- Closes the wire chamber of an outdoor tying tool. Crews take it off by hand, in gloves, to change the wire.
- z = 0 is the rim of the chamber on which it seats: 89 mm outside, 84.3 mm inside.
- A fixed M5 bolt on the axis ends at z -1.5. The nut on it ends at z -7.3, so thread can engage only ahead of that.
- The spool's front sleeve, radius 8 to 10, must be stopped at z -5. A spring pushes it forward with 26 N, and it rubs there as it turns.
- The crew must see the wire, through a spool window at 26 mm radius, without opening anything.
- Drizzle may enter; the chamber drains.
- 1,000 a year.

It takes the same glass-filled nylon as a tool housing would, for stiffness and knocks, in a plain two-plate mould that parts at the rim.

The disc is 90 mm across and 2.6 mm thick. Six holes of 16 mm at 25 mm radius do two jobs: a gloved finger can turn the cap by them, and they show the spool's window. A skirt 6 mm deep centres the cap in the chamber's rim with about 0.4 mm of play a side, and so helps the thread find its bolt. The two meet with the cap still 5 mm up, when a skirt 3 mm deep would be 2 mm short of the rim; this one enters the rim 1 mm ahead of the thread. It clears the spool, 78 mm across, by 1.3 mm a side.

Threads in nylon would wear with daily use, so a stem takes a brass M5 insert. The stem reaches down to z -6.5, 0.8 mm short of the nut, which gives 5 mm of engagement. The insert's hole is blind and leaves 2 mm of face over it.

Round the stem a separate ring, radius 8.5 to 10, reaches to z -5 and stops the spool. Its rubbing adds to the spool's drag.

The model, in FreeCAD:

```python
"""Spool cap. Its underside, which seats on the drum, is z = 0. The stem takes the insert; the ring bears on the spool."""

import math

import FreeCAD as App
import Part
from FreeCAD import Vector


def tan(degrees):
    return math.tan(math.radians(degrees))


def polar(r, degrees, centre=(0, 0)):
    return centre[0] + r * math.cos(math.radians(degrees)), centre[1] + r * math.sin(math.radians(degrees))


WALL = 2.4
FRONT_DEPTH = 27
DRUM_R = 45
CAP_D = 90
CAP_T = 2.6
CAP_HOLE_D = 16
CAP_HOLE_R = 25
CAP_HOLES = 6
SPOOL_Z = -6
SPOOL_W = 28
CAP_STEM_Z, CAP_STEM, CAP_RING, CAP_SKIRT = 20.5, (3.2, 6), (8.5, 10), (1.5, 6)  # radii of stem and ring, the skirt's wall and depth; it enters the rim 1 ahead of the thread


def section(points):
    """Half of a round piece, as (radius, z)."""
    return Part.Face(Part.makePolygon([Vector(r, 0, z) for r, z in points + points[:1]]))


def pin(places, z0, z1, d, draft):
    """Round posts or holes from z0 to z1, d across at z0 and narrowing by the draft."""
    low, end = min(z0, z1), d / 2 - abs(z1 - z0) * tan(draft)
    bottom, top = (d / 2, end) if z0 < z1 else (end, d / 2)
    return [Part.makeCone(bottom, top, abs(z1 - z0), Vector(x, y, low)) for x, y in places]


rim, skirt, ring, stem = CAP_D / 2, DRUM_R - WALL - 0.8, SPOOL_Z + SPOOL_W - FRONT_DEPTH, CAP_STEM_Z - FRONT_DEPTH
rib = lambda inside, outside, z: [(outside + 0.1, 0), (outside, z), (inside, z), (inside - 0.1, 0)]
underside = [*rib(skirt - CAP_SKIRT[0], skirt - 0.1, -CAP_SKIRT[1]), *rib(*CAP_RING, ring), *rib(*CAP_STEM, stem)[:3], (CAP_STEM[0], CAP_T - 2), (0, CAP_T - 2)]
cap = section([(0, CAP_T), (rim - 0.8, CAP_T), (rim - 0.05, CAP_T - 0.7), (rim, 0), *underside]).revolve(Vector(0, 0, 0), Vector(0, 0, 1), 360)
cap = cap.cut(pin([polar(CAP_HOLE_R, 360 * k / CAP_HOLES) for k in range(CAP_HOLES)], CAP_T, 0, CAP_HOLE_D, 1))

result = cap
Part.show(result)
```
